The top of a dresser is a 15 mm board, 1,566 x 431 mm, that should look 30 mm thick along its front and rear edges and sit firmly on a rail below each of them. The front rail is 40 mm deep and starts 14 mm behind the board's front edge; the rear rail starts 9 mm in from the rear edge. Screws of 4 x 55 mm come up through 30 mm of rail, 28 mm from the board's edge and at 180 and 620 mm to each side of its middle, and must end inside the board. Two per dresser make 6,000 a year.

The strip is 15 mm MDF, the same stock as the board, so the two together make 30 mm and move alike with humidity. It is glued under the edge over the board's full 1,566 mm.

The width follows from the rail. The front rail ends 14 + 40 = 54 mm behind the edge, so a strip 56 mm wide supports it over its whole depth with 2 mm to spare. The rear rail ends at 49 mm and is covered too. One size serves both edges.

Four 2.5 mm holes go right through on the strip's centreline, where the screws come up. After 30 mm of rail and 15 mm of strip, 10 mm of screw is left for the board, and its upper face stays whole. Saw and drilling jig are all it needs.

The part in CadQuery (millimetres):

```python
"""Long strip."""

import cadquery as cq

WIDTH = 1626
BOARD = 15
TOP_T = 30
TOP_L = WIDTH - 2 * TOP_T
STRIP_W = 56  # strips that thicken the top's edges
TOP_SCREW_X = (-620, -180, 180, 620)
CASE_SCREW_PILOT = 2.5

result = (
    cq.Workplane("XY")
    .box(TOP_L, STRIP_W, BOARD, centered=(True, True, False))
    .faces(">Z")
    .workplane(origin=(0, 0, BOARD))
    .pushPoints([(x, 0) for x in TOP_SCREW_X])
    .hole(CASE_SCREW_PILOT)
)
```
